- Joins a gearmotor's shaft to a printed plastic wheel on a teaching robot that reverses constantly, so play is unwelcome. The wheel must come off again.
- Datum: the gearbox's outer face; distances run outward.
- Shaft: 6 mm across, ends at 13.5 mm; a flat, 2.5 mm from the axis, starts at 3 mm.
- Motor bracket: fills the space to 2.5 mm; its screw heads are 15 mm from the axis.
- Wheel hub: 12 mm across, 21.8 long, inner end at 10.2 mm. It may be bored to suit, leaving at least 1.5 mm of wall.
- Torque: 0.21 N m in use, 0.9 N m for seconds. Wheel load 6.4 N.
- 400 a year, indoors.

Plastic on a flatted shaft would wear loose under constant reversing. So the metal joint is the one that comes apart, and the plastic one is bonded for good.

I turn the coupling from free-cutting brass and nickel-plate it. A 13 mm collar, 7 mm long, fits between bracket and hub. It has 3.5 mm of wall for an M3 set screw, seven threads, which bears on the shaft's flat and ends flush.

The shaft reaches 3.3 mm past the collar, so an 8.4 mm sleeve follows it into the hub. That keeps the wheel close to the gearbox and leaves 1.7 mm of plastic round the glue gap. Behind it a solid 6 mm stub, 8.5 mm long, has a milled flat, so the hub is held by shape as well as by epoxy. At 0.9 N m the bond on the stub alone would see about 2 MPa.

The bore is reamed to 6 mm, 11 mm deep; the shaft uses 10.3 mm of it.

The part in build123d (millimetres):

```python
"""Coupling. The origin is on the motor's end; the set screw and the stub's flat lie toward -x."""

import math
from build123d import *

EDGE_BREAK = 0.3
HUB_BORE, HUB_FLAT = 6.2, 2.6
BOND = 0.1  # gap a side for epoxy
COLLAR_D, COLLAR_L, SLEEVE_D, SLEEVE_L, STUB_L = 13, 7, 8.4, 7.5, 8.5  # the coupling's flatted stub is bonded into the hub's D-bore
COUPLING_L = COLLAR_L + SLEEVE_L + STUB_L
COUPLING_BORE_DEPTH, REAM_DRILL, REAM_RUN_OUT = 11, 5.8, 0.6
SET_SCREW_D = 3
MOTOR_SHAFT_D = 6
X, Y, Z = Vector(1, 0, 0), Vector(0, 1, 0), Vector(0, 0, 1)


def seat(at, z_dir=Z, x_dir=None):
    """A place whose z points along z_dir."""
    return Plane(origin=at, x_dir=x_dir or (Y if abs(z_dir.X) > 0.9 else X), z_dir=z_dir).location


def drill_point(d):
    return d / 2 / math.tan(math.radians(59))


def coupling_line():
    """Radius and z of collar, sleeve and stub, each with its end chamfered."""
    steps = [(COLLAR_D / 2, COLLAR_L), (SLEEVE_D / 2, COLLAR_L + SLEEVE_L), (HUB_BORE / 2 - BOND, COUPLING_L)]
    line = []
    for k, (r, z) in enumerate(steps):
        line += [(r, steps[k - 1][1])] * (k > 0) + [(r, z - EDGE_BREAK), (r - EDGE_BREAK, z)]
    return line


r, pilot = MOTOR_SHAFT_D / 2, COUPLING_BORE_DEPTH + REAM_RUN_OUT
with BuildPart() as coupling:
    with BuildSketch(Plane.XZ):
        Polygon((0, pilot + drill_point(REAM_DRILL)), (REAM_DRILL / 2, pilot), (REAM_DRILL / 2, COUPLING_BORE_DEPTH), (r, COUPLING_BORE_DEPTH), (r, EDGE_BREAK), (r + EDGE_BREAK, 0),
                (COLLAR_D / 2 - EDGE_BREAK, 0), (COLLAR_D / 2, EDGE_BREAK), *coupling_line(), (0, COUPLING_L), align=None)
    revolve(axis=Axis.Z)
    with Locations((BOND - HUB_FLAT, 0, COLLAR_L + SLEEVE_L)):
        Box(r, SLEEVE_D, STUB_L, align=(Align.MAX, Align.CENTER, Align.MIN), mode=Mode.SUBTRACT)
    with Locations(seat((-COLLAR_D / 2, 0, COLLAR_L / 2), -X)):
        Hole(SET_SCREW_D / 2, COLLAR_D / 2)  # tapped

result = coupling.part
```
